A robot holds a pneumatic screw gun by its rear barrel, in a split clamp. The lower half exists; design the upper one. Twenty a year, indoors.

Datum: the gun's axis, with lengths forward from the robot's flange. The barrel runs from 24 to 72, where a larger shoulder begins. Its rear edge is bevelled by 4, so it is the full 54 across from 28 on. The lower half is 78 wide, ends 0.5 below the axis, and has four M5 threads, 11 deep, at 33 either side of the axis and at lengths 36 and 60.

On top of your part stands a camera bracket with a foot 50 wide and 36 long, held by two M4 screws 18 either side of the middle, at length 48. Bracket and camera weigh under 1 kg.

The screw tip pushes the gun back with 150 N and twists it with up to 4 N m. It must not slip, and the gun must come out for service without disturbing the lower half.

The shape is one constant profile, so I mill it from 6061-T6 standing on its end, face it to length, and drill and tap it from the top. 

It is 78 wide like the lower half, and 44 long, from 26 to 70, which keeps it on the barrel, all but its first 2 mm on the full 54, and 2 mm short of the shoulder. It also stops 0.5 mm short of the axis. That leaves a 1 mm gap between the halves, so the screws squeeze the gun and not one half against the other.

Grip is easy: only 500 N in each of four M5 screws gives 2 × 2,000 × 0.15 = 600 N against the 150. At 27 mm radius it holds 16 N m of twist.

The top lies 36 above the axis, 9 mm over the bore. With its corners cut back by 10 it is 58 wide, enough for the bracket's foot. The M5 heads sit in pockets 20 above the axis, so 30 mm screws reach 9.5 mm into the lower half.

CAD program (build123d, mm):

```python
"""Gun clamp. Z runs along the gun's axis, forward from the robot's flange; Y is up."""

import math
from types import SimpleNamespace as Sizes
from build123d import *

PITCH = {2: 0.4, 3: 0.5, 4: 0.7, 5: 0.8, 6: 1, 8: 1.25, 12: 1.75}
TAP_DRILL = {3: 2.5, 4: 3.3, 5: 4.2, 6: 5, 8: 6.8, 12: 10.2}
CLEAR = {3: 3.4, 4: 4.5, 5: 5.5, 6: 6.6, 8: 9, 12: 13.5}
CLAMP = Sizes(w=78, h=36, z=(12, 70), cap_z=(26, 70), bore=54, corner=10, gap=1, screws=(66, 24), back=(27, -24))


def bevelled(points):
    """Corners (r, z) of a closed outline; one with a third number is chamfered by it."""
    corners = []
    for before, point, after in zip(points[-1:] + points, points, points[1:] + points[:1]):
        if len(point) == 2:
            corners.append(point)
            continue
        for other in (before, after):
            share = point[2] / math.dist(point[:2], other[:2])
            corners.append(tuple(p + (o - p) * share for p, o in zip(point[:2], other)))
    return corners


def half_section(points, plane=Plane.XZ):
    with BuildSketch(plane) as sketch:
        Polygon(*bevelled(points), align=None)
    return sketch.sketch


def spun(section, plane=Plane.XY):
    with BuildPart() as solid:
        revolve(section, Axis.Z)
    return solid.part.moved(plane.location)


def corners_of(w, l, x=0, y=0):
    return [(x + i * w / 2, y + j * l / 2) for i, j in ((-1, -1), (1, -1), (1, 1), (-1, 1))]


def bores(points, d, z0, z1, plane=Plane.XY, mode=Mode.SUBTRACT):
    """Round holes (or bosses) at points of a plane, between two heights over it."""
    with BuildSketch(plane.offset(z0)) as sketch:
        with Locations(*points):
            Circle(d / 2)
    extrude(sketch.sketch, z1 - z0, dir=plane.z_dir, mode=mode)


def blind_threads(points, m, depth, plane):
    """Tapped holes down into a plane, each drilled four pitches deeper."""
    floor = -depth - 4 * PITCH[m]
    hole = spun(half_section([(0, 0), (m / 2, 0), (m / 2, -depth), (TAP_DRILL[m] / 2, -depth), (TAP_DRILL[m] / 2, floor), (0, floor - 0.18 * TAP_DRILL[m])]))
    with Locations(*[plane.location * Pos(x, y) for x, y in points]):
        add(hole, mode=Mode.SUBTRACT)


def facing(way, origin=(0, 0, 0)):
    """The plane square to a direction; its x is the piece's X where it can be, else Y."""
    return Plane(origin, x_dir=(0, 1, 0) if abs(way[0]) == 1 else (1, 0, 0), z_dir=way)


def clamp_outline(side):
    """Half of the clamp round the gun's barrel: side -1 is the lower half, 1 the upper."""
    w, h, c, gap = CLAMP.w / 2, side * CLAMP.h, CLAMP.corner, side * CLAMP.gap / 2
    with BuildSketch() as sketch:
        Polygon((-w, gap), (w, gap), (w, h - side * c), (w - c, h), (c - w, h), (-w, h - side * c), align=None)
        Circle(CLAMP.bore / 2, mode=Mode.SUBTRACT)
    return sketch.sketch


CLAMP_TOP = facing((0, 1, 0), (0, CLAMP.h, sum(CLAMP.cap_z) / 2))
CLAMP_SEAT = 20  # the seats of the clamp screws' heads, over the gun's axis


def bracket_holes():
    return [(x, 0) for x in (-18, 18)]


with BuildPart() as clamp:
    extrude(clamp_outline(1).moved(Pos(0, 0, CLAMP.cap_z[0])), CLAMP.cap_z[1] - CLAMP.cap_z[0], dir=(0, 0, 1))
    bores(corners_of(*CLAMP.screws), CLEAR[5], -CLAMP.h, 0, CLAMP_TOP)
    bores(corners_of(*CLAMP.screws), 10, CLAMP_SEAT - CLAMP.h, 0, CLAMP_TOP)
    blind_threads(bracket_holes(), 4, 8, CLAMP_TOP)

result = clamp.part
```
